Each robot has two ball screws, fixed at the driven end. This part supports the far end of each, so we need 240 a year.

Take the screw's axis as datum. The end runs in a 6205 ball bearing, 52 mm outside and 15 wide. The frame offers a flat face 150 mm wide and 20 mm along the screw, 58 mm from the axis, with M10 threads 58 mm either side of the middle. About 1 mm of that height is kept for a shim, which sets the screw in line with its rails. An arm's cheeks swing past, 80 mm either side of the axis.

The screw weighs up to 10 kg, turns at up to 1,220 rev/min and grows as it warms, so this end must take no thrust. One design has to serve an upright and a level screw.

The bearing has to slide, so the 52 mm seat is bored right through 20 mm of plate with no shoulder. The 15 mm bearing can then float either way as the screw warms.

I mill it from C45 plate. At 240 a year, a casting would need a pattern and still the same boring and facing.

The foot is 57 mm from the axis, which leaves the 1 mm for the shim. It is 150 mm wide, so it stays 5 mm inside the arm's cheeks on each side. Two holes for M10 run down through the full height at 58 mm from the middle. Their heads sit on ledges 12 mm above the axis, where a key reaches them. Between bore and screw hole there is 26 mm of metal, so tightening hardly disturbs the seat. Over the bearing the body is 10 mm thick, ample for a screw of 10 kg.

The part in FreeCAD (millimetres):

```python
"""Tail housing. Bored right through, so that the screw's tail floats either way; its foot is at y = -TAIL_H."""

import math

import FreeCAD as App
import Part
from FreeCAD import Vector

Y, Z = Vector(0, 1, 0), Vector(0, 0, 1)
SIDES = (1, -1)  # toward +x and toward -x
CLEAR = {3: 3.4, 4: 4.5, 5: 5.5, 6: 6.6, 8: 9, 10: 11, 12: 13.5, 16: 17.5}
LEAD_IN = 0.5
TAIL_W, TAIL_T, TAIL_H, TAIL_BOLT, TAIL_LEDGE = 150, 20, 57, 58, 12
B6205 = (25, 52, 15)


def outline(points):
    """A closed outline; a third number rounds that corner."""
    corners = [Vector(p[0], p[1], 0) for p in points]
    edges = []
    first = last = corners[0]
    for i, p in enumerate(points[1:], 1):
        corner = corners[i]
        if len(p) > 2:
            r = p[2]
            u = (corners[i - 1] - corner).normalize()
            v = (corners[(i + 1) % len(corners)] - corner).normalize()
            angle = u.getAngle(v) / 2
            reach = r / math.tan(angle)
            start, end = corner + u * reach, corner + v * reach
            middle = corner + (u + v).normalize() * (r / math.sin(angle) - r)
            edges.append(Part.LineSegment(last, start).toShape())
            edges.append(Part.Arc(start, middle, end).toShape())
            last = end
        else:
            edges.append(Part.LineSegment(last, corner).toShape())
            last = corner
    edges.append(Part.LineSegment(last, first).toShape())
    return Part.Face(Part.Wire(edges))


def drill(body, points, out, d, depth):
    return body.cut([Part.makeCylinder(d / 2, depth, p, out * -1) for p in points])


def seat(body, points, out, d, depth):
    """A bored seat with its lead-in."""
    body = drill(body, points, out, d, depth)
    return body.cut([Part.makeCone(d / 2 + LEAD_IN, d / 2, LEAD_IN, p, out * -1) for p in points])


half, ledge = TAIL_W / 2, TAIL_LEDGE
part = outline([(-half, -TAIL_H), (half, -TAIL_H), (half, ledge), (42, ledge, 9), (36, 36, 10), (-36, 36, 10), (-42, ledge, 9), (-half, ledge)]).extrude(Z * TAIL_T)
part = seat(part, [Vector(0, 0, 0)], Z * -1, B6205[1], TAIL_T)
part = drill(part, [Vector(s * TAIL_BOLT, ledge, TAIL_T / 2) for s in SIDES], Y, CLEAR[10], TAIL_H + ledge)

result = part
Part.show(result)
```
